Please design the landing skid for a 184 g quadcopter. Two identical ones stand crosswise, front and rear, so we need 200,000 a year. Measure from the ground (z = 0), the aircraft's centreline (x = 0) and the plane of the sockets (y = 0), which lies 40 mm from the aircraft's middle.

The belly is at z = 68. It has two sockets at x = ±41.5, each 9.2 x 4.6 mm and 7.1 mm deep. A 1.7 x 5 mm screw enters each from the outer end at z = 71.5, with its head seated at x = ±47.2. A camera barrel 31 mm across looks out at x = 0, z = 39, its face 14 mm behind the front sockets' plane, and its level view must stay clear. Expect rough landings and 1 m falls onto carpet or grass. Customers replace this part themselves.

A loop answers both the view and the landing: two legs at the sides, a bar near the ground, and nothing in front of a level lens. I mould it in polypropylene, which bends and comes back where a stiffer plastic would crack.

The legs taper from 12 mm wide at the belly, where bending is greatest, to 6.4 mm. They lean outward on the way down, which widens the stance. The section is half round and just over 4 mm deep, with a channel in its flat inner side to save mass. Two feet, each 9 mm wide, reach below the bar, so the aircraft stands on definite points.

Tenons 9 mm wide and 7 mm tall fill the sockets and take the side loads. The screws only keep them in, through 1.3 mm pilots in the outer ends. I estimate a permanent set from about 14 N straight up at a foot, nearly eight times the aircraft's weight. Fore and aft the legs are much weaker. Where the channel starts, 57 mm above the ground, the section modulus is about 8.6 mm³, so at 20 MPa they take a set from about 3 N at each foot. The 1 m fall and a landing with drift are still to be tested.

CAD program (CadQuery, mm):

```python
"""Skid. The front one, with y = 0 through its tenons and z = 0 on the ground."""

import math
import cadquery as cq

SEAM = 97
DRAFT = 0.6
PILOT = 1.3
BELLY = -29
SKID_X = 41.5
SKID_LEAN = 0.15
TENON_W = 9
TENON_D = 4.4
TENON_H = 7
SKID_ROWS = [  # across, height over the ground, width
    (SKID_X, SEAM + BELLY, 12), (44.3, 57, 9), (46.6, 44, 7), (48.2, 28, 6.4), (48.8, 14, 6.4)]
SKID_SCREW_X, SKID_SCREW_Z = SKID_X + 5.7, BELLY + TENON_H / 2
SKID_BAR_Z, SKID_BAR_W, SKID_DEPTH, FOOT_X, FOOT_W = 5, 5, 4.4, 37, 9
FOOT_H, FOOT_D = SKID_BAR_Z - 1.4, 4.8


def tan(degrees):
    return math.tan(math.radians(degrees))


def polar(r, degrees):
    return r * math.cos(math.radians(degrees)), r * math.sin(math.radians(degrees))


def between(rows, t):
    """The row at t on a smooth curve through the rows; the first and the last only give its direction."""
    k = min(int(t), len(rows) - 4)
    u = t - k
    return [b + u * (c - a + u * (2 * a - 5 * b + 4 * c - d + u * (3 * (b - c) + d - a))) / 2 for a, b, c, d in zip(*rows[k:k + 4])]


def along(rows, t):
    """The same for rows that run straight on at both ends."""
    beyond = lambda a, b: [2 * p - q for p, q in zip(a, b)]
    return between([beyond(rows[0], rows[1]), *rows, beyond(rows[-1], rows[-2])], t)


def skid_back(z):
    """The skid's flat inner side leans outward toward the ground."""
    return TENON_D / 2 - (SEAM + BELLY - z) * SKID_LEAN


def skid_sections(channel):
    """Half-round sections round the loop, or those of the channel that lightens its inner side."""
    x, z, width = SKID_ROWS[-1]
    r = z - SKID_BAR_Z
    leg = [along(SKID_ROWS, k / 2) for k in range(2 if channel else 0, 2 * len(SKID_ROWS) - 1)]
    stations = [(px, pz, w, 0) for px, pz, w in leg]
    stations += [(x - r + polar(r, a)[0], z + polar(r, a)[1], width + (SKID_BAR_W - width) * a / -90, a) for a in range(-15, -91, -15)]
    stations += [((x - r) * f, SKID_BAR_Z, SKID_BAR_W, -90) for f in (0.92, 0.8, 0.6, 0.4, 0.2, 0)]
    stations += [(-px, pz, w, -180 - a) for px, pz, w, a in stations[-2::-1]]
    wires = []
    for px, pz, w, a in stations:
        half, deep, back = (w / 2 - 1.3, SKID_DEPTH - 1.5, -0.5) if channel else (w / 2, SKID_DEPTH, -0.2)
        spot = lambda u, v: cq.Vector(px + polar(u, a)[0], skid_back(pz + polar(u, a)[1]) - v, pz + polar(u, a)[1])
        front = cq.Edge.makeBezier([
            spot(half, back), spot(half * 0.97, deep * 0.9), spot(half * 0.5, deep * 1.06),
            spot(-half * 0.5, deep * 1.06), spot(-half * 0.97, deep * 0.9), spot(-half, back)])
        wires.append(cq.Wire.assembleEdges([front, cq.Edge.makeLine(spot(-half, back), spot(half, back))]))
    return wires


shoulder = SEAM + BELLY
top = shoulder + TENON_H

loop = cq.Workplane(obj=cq.Solid.makeLoft(skid_sections(False)))
channel = cq.Workplane(obj=cq.Solid.makeLoft(skid_sections(True)))

# the feet have their nominal size at the tip
more = FOOT_D * tan(DRAFT)
foot_outlines = (
    cq.Sketch()
    .push([(-FOOT_X, FOOT_H / 2), (FOOT_X, FOOT_H / 2)])
    .rect(FOOT_W + 2 * more, FOOT_H + 2 * more)
    .reset()
    .vertices()
    .fillet(0.5 + more)
    .reset()
)
feet = (
    cq.Workplane("XZ", origin=(0, skid_back(SKID_BAR_Z) + 1, 0))
    .placeSketch(foot_outlines)
    .extrude(FOOT_D, taper=DRAFT)
)

tenon_outlines = (
    cq.Sketch()
    .push([(-SKID_X, 0.1), (SKID_X, 0.1)])
    .trapezoid(TENON_W, TENON_D + 0.1, 88, angle=180)
    .reset()
    .vertices("<Y")
    .fillet(1.6)
    .reset()
)
tenons = (
    cq.Workplane("XY", origin=(0, 0, shoulder))
    .placeSketch(tenon_outlines)
    .extrude(TENON_H + 1)
)

envelope = (
    cq.Workplane("YZ")
    .polyline([
        (skid_back(-1), -1), (TENON_D / 2, shoulder), (TENON_D / 2, top),
        (-20, top - 22 * tan(DRAFT)), (-20, -1)])
    .close()
    .extrude(2 * SKID_X, both=True)
)

skid = loop.union(feet).union(tenons).intersect(envelope).cut(channel)
for s in (-1, 1):
    pilot = (
        cq.Workplane("YZ", origin=(s * SKID_X, 0, SEAM + SKID_SCREW_Z))
        .circle(PILOT / 2)
        .extrude(s * (SKID_SCREW_X - SKID_X))
    )
    skid = skid.cut(pilot)

result = skid
```
